Stub axle for a vacuum cleaner's brush roller. Zero is the roller-side face of its ball bearing; plus runs toward the gears.

- Bearing 685 from 0 to 5 mm: bore 5 mm, inner ring 6.9 mm outside. The axle enters it from the roller's side.
- Driving gear from 6 to 12.6 mm, with a hexagonal hole of 4.11 mm across flats. It is pressed on, and its hub runs in a second bearing.
- Roller: 79 mm long, held only by this axle. Its socket is a hexagon of 6.91 mm, 7 mm deep, with its mouth at -0.8 mm; the first 2 mm are wider, 7.21 mm at the mouth and 7.07 mm at their end, to guide the axle in; slots let it spring, so that users can pull it off.
- Loads: 0.23 N m at most, and 3 N from the floor about 40 mm from the bearing.
- 1,100 rpm, in dust, hair and some damp.
- 400,000 a year.

Everything but the roller has to pass over the gear end, so the sizes step down from the roller: a 7 mm hexagon, a 5 mm journal, then a 4.2 mm hexagon. The last measures 4.85 mm over its corners and slips through the bearing. Such a stepped pin is quick to head cold from wire, with no chips, and 400,000 a year pay for the dies.

The journal is ground to 5.005 mm, a light press in the bearing. A 6.4 mm collar, 0.8 mm long, bears on the inner ring only and sets the roller's distance.

The 7 mm head reaches to the bottom of the roller's socket, and in the inner 5 mm its 0.09 mm of excess makes the socket spring and hold. As drawn, the head's sharp end catches on the step where these 5 mm begin, by 0.045 mm a side; the heading die must round the edges of that end to 0.3 mm. The gear's hexagon is 5 mm long and likewise tight.

Bending at the bearing is 3 x 43 / 12.3 = 10 MPa, and torsion in the small hexagon 230 / 14 = 16 MPa, so soft C10C is enough. Zinc plating keeps off rust; it goes on before the journal is ground, as even 0.005 mm of zinc would add 0.01 mm to the diameter and triple the press in the bearing. Grinding leaves the journal bare: the bearing covers 5 mm of it, and oil put on before pressing has to guard the rest.

The part in OpenSCAD (millimetres):

```openscad
// Roller axle.

$fn = 96;

LEAD_IN = 0.4;
JOURNAL = 5.005;
HEAD_AF = 7;
HEAD_L = 7;
COLLAR = 0.8;
COLLAR_D = 6.4;
KEY_AF = 4.2;
KEY_L = 5;
BRUSH_PLANES = [2.3, 6];
eps = 0.01;

module hexagon(across) {
    circle(r = across / sqrt(3), $fn = 6);
}

// A headed axle: hexagon head, shank with the first bearing at z = 0, and a hexagon for the gear; the shank and the gear's hexagon have lead-ins, the head has none.
module axle(shank) {
    end = shank + KEY_L;
    corner = KEY_AF / sqrt(3);

    translate([0, 0, -COLLAR - HEAD_L])
        linear_extrude(HEAD_L) hexagon(HEAD_AF);

    // a collar for the bearing's inner ring, then the journal and its lead-in
    rotate_extrude()
        polygon([
            [0, -COLLAR - eps],
            [COLLAR_D / 2, -COLLAR - eps],
            [COLLAR_D / 2, 0],
            [JOURNAL / 2, 0],
            [JOURNAL / 2, shank - LEAD_IN],
            [corner + 0.01, shank],
            [0, shank]
        ]);

    // the gear's hexagon
    difference() {
        translate([0, 0, shank - eps])
            linear_extrude(KEY_L + eps) hexagon(KEY_AF);
        rotate_extrude()
            polygon([
                [corner + 0.1, end - 0.6],
                [corner + 0.1, end + eps],
                [corner - 0.5 - eps, end + eps]
            ]);
    }
}

axle(BRUSH_PLANES[1]);
```
